The upper cap keeps the needle end of a blood adapter sterile until a nurse pulls it off, at 3 to 15 N. It must leave everything beneath it untouched.

Measure from its mouth, z = 0, upward. It pushes onto a plastic spigot that is 7.9 mm across at z = 0, 7.4 at z = 3.3, and 3.5 long; each moulding varies by 0.06 mm. The lower cap's collar is 8.8 mm across, and a paper seal covers both collars, up to z = 4.75 on this one. Inside stand a flange of 7 mm up to z = 4.7, a thread of 6 mm up to z = 8.8, and a soft sleeve 3.1 mm across from z = 9.5, narrowing to 2.3, with its top at z = 28.

Sterilising gas enters by a notch in the lower cap's collar, passes half round the joint, just inside the mouth, and rises past the grip in a groove in the spigot. At most 35 mm long and 10 mm across; 20 million a year, and as light as it can be.

A plain push fit avoids a thread and an undercut, so the cap drops straight off its core. It is injection moulded in polypropylene, 31 mm long.

The socket is 7.7 mm at z = 0.4, where its chamfer ends and the wall is only 0.55 mm. The spigot stretches this lip by about 0.145 mm, or 1.9%, and then falls away, so the grip lasts 1 mm of pull. With both mouldings 0.06 mm off the wrong way, 0.025 mm remains, too little for 3 N, so this fit needs closer control. The chamfer at the mouth leads the spigot in and leaves a ring for the gas; it thins the rim to 0.25 mm.

Above the collar the wall is 0.6 to 0.9 mm, which saves weight. The bore tapers from 6.5 to 3.9 mm. It passes the thread with 0.1 mm a side, the closest place, and ends 1.3 mm above the sleeve. The gate sits in a recess 0.7 mm deep in the closed end, so its stub doesn't stand out. Four shallow panels are sunk in the bore.

The model, in build123d:

```python
"""Short cap."""

from math import radians, tan
from build123d import *

LENGTH = 70.5
COLLAR_D, COLLAR_LEN, SHOULDER = 8.8, 6.4, 0.6
CONE_D = 7.9  # both caps, next to their collars
JOINT_Z = 39.5  # the collars meet under the label
SOCKET_D = 7.7
PLUG_GRIP = 0.2
SPIGOT_D = SOCKET_D + PLUG_GRIP
LEAD_IN, EDGE_R, DRAFT = 0.2, 0.3, 0.5
SHORT_LEN = LENGTH - JOINT_Z
TOP_D, WALL, TOP_WALL = 5.6, 0.7, 1.0
RECESS_D, RECESS = 3.9, 0.7
PANELS, PANEL_Z, PANEL_LEN, PANEL_W, PANEL_TOP_W, PANEL_R = 4, 9.5, 8.5, 3.8, 3.2, 0.5  # sunk in the bore
PANEL_DEPTH = 0.2  # at the top; they run out toward the mouth


def turned(points):
    """A solid of revolution about z from (diameter, z) points."""
    with BuildPart() as body:
        with BuildSketch(Plane.XZ):
            Polygon(*[(d / 2, z) for d, z in points], align=None)
        revolve(axis=Axis.Z)
    return body.part


def rims(body, *places):
    """The round edges at these (diameter, z) places."""
    return [edge for edge in body.edges().filter_by(GeomType.CIRCLE) for d, z in places
            if abs(2 * edge.radius - d) < 0.01 and abs(edge.arc_center.Z - z) < 0.01]


def spread(length):
    """What the draft adds to a diameter over this length."""
    return 2 * length * tan(radians(DRAFT))


def make_panel(foot_d, top_d):
    """A shallow panel in the short cap's bore, which has these diameters at its two ends."""
    top_z = PANEL_Z + PANEL_LEN
    with BuildPart() as panel:
        with BuildSketch(Plane.XZ) as outline:
            Polygon((-PANEL_W / 2, PANEL_Z), (PANEL_W / 2, PANEL_Z), (PANEL_TOP_W / 2, top_z), (-PANEL_TOP_W / 2, top_z), align=None)
            fillet(outline.vertices().group_by(Axis.Y)[-1], PANEL_R)
        extrude(amount=CONE_D / 2)
        add(turned([(0, PANEL_Z), (foot_d, PANEL_Z), (top_d + 2 * PANEL_DEPTH, top_z), (0, top_z)]), mode=Mode.INTERSECT)
    return panel.part


recess_z, socket_z = SHORT_LEN - RECESS, COLLAR_LEN - SHOULDER
ceiling_z, bore = recess_z - TOP_WALL, CONE_D - 2 * WALL
bore_taper = (bore - RECESS_D) / (ceiling_z - COLLAR_LEN)
panel = make_panel(*[bore - bore_taper * (z - COLLAR_LEN) for z in (PANEL_Z, PANEL_Z + PANEL_LEN)])
with BuildPart() as cap:
    # Collar and cone, with a recess for the gate in the closed end
    add(turned([(0, 0), (COLLAR_D, 0), (COLLAR_D - spread(COLLAR_LEN), COLLAR_LEN), (CONE_D, COLLAR_LEN + SHOULDER),
                (TOP_D, SHORT_LEN), (RECESS_D + LEAD_IN, SHORT_LEN), (RECESS_D, recess_z), (0, recess_z)]))
    # Chamfer, socket and bore
    add(turned([(0, 0), (SPIGOT_D + 2 * LEAD_IN, 0), (SOCKET_D - spread(2 * LEAD_IN), 2 * LEAD_IN),
                (SOCKET_D - spread(socket_z), socket_z), (bore, COLLAR_LEN), (RECESS_D, ceiling_z), (0, ceiling_z)]),
        mode=Mode.SUBTRACT)
    fillet(rims(cap, (TOP_D, SHORT_LEN), (RECESS_D, recess_z), (RECESS_D, ceiling_z)), EDGE_R)
    with PolarLocations(0, PANELS):
        add(panel, mode=Mode.SUBTRACT)

result = cap.part
```
